A laser cutter has two exchange pallets, each 3.3 m long for 750 kg of sheet, and this part closes the frame at both ends of each. From the pallet's centre and underside, the two side members (40 mm wide, 80 mm high) end at x = ±1,560 mm, centred at y = ±800 mm, and four slat combs 45 mm high meet the part at y = ±260 and ±740 mm; sheets lie at z = 85 mm. End buffers touch it at x = ±1,660 mm, z = 35 mm, at y = 240 mm in front and y = ±865 mm at the rear, and a drive chain 20 mm wide, centred at y = 894 mm, pulls the pallet through a link on the end of the front one with up to 3,300 N. It works among slag and dust; 400 are needed a year.

Buffers and chain both load this member sideways, so it is a box: S235 hollow section, 100 x 80 x 4 mm, sawn to 1,740 mm and welded to sides and combs. One plain length serves all four places.

The 100 mm lies along the pallet. It fills the space from the side members to the buffers, and puts the greater depth in the direction of the load. If the drive presses the pallet on the front buffer, the moment there is 3,300 N x 654 x 1,040 / 1,600 mm = 1,400 N m. On a section modulus of 39 cm³ that is 36 MPa, even without help from the combs.

The 80 mm height matches the sides and stays 5 mm under the sheet. Each end reaches y = 870 mm, past the centre of the rear buffers, and stops 14 mm short of the chain, where the link takes over.

The part in OpenSCAD (millimetres):

```openscad
// Pallet end, drawn about its own middle: x = 0 here lies 1,610 mm from the pallet's centre. z = 0 is the pallet's underside.

$fn = 96;

PALLET_H = 80;
PALLET_END = 100;
PALLET_HALF = 870;
eps = 0.01;

// A rectangle from (u0, v0) to (u1, v1) with rounded corners.
module rectangle(u0, u1, v0, v1, radius) {
    translate([u0 + radius, v0 + radius])
        offset(r = radius)
            square([u1 - u0 - 2 * radius, v1 - v0 - 2 * radius]);
}

// Extrudes a section along Y; (u, v) are (x, z).
module prism(start, end) {
    translate([0, end, 0])
        rotate([90, 0, 0])
            linear_extrude(height = end - start)
                children();
}

// A hollow section to EN 10210, with corners of 1.5 walls.
module box_tube(start, end, u0, u1, v0, v1, wall) {
    difference() {
        prism(start, end)
            rectangle(u0, u1, v0, v1, 1.5 * wall);
        prism(start - eps, end + eps)
            rectangle(u0 + wall, u1 - wall, v0 + wall, v1 - wall, 0.5 * wall);
    }
}

box_tube(-PALLET_HALF, PALLET_HALF, -PALLET_END / 2, PALLET_END / 2, 0, PALLET_H, 4);
```
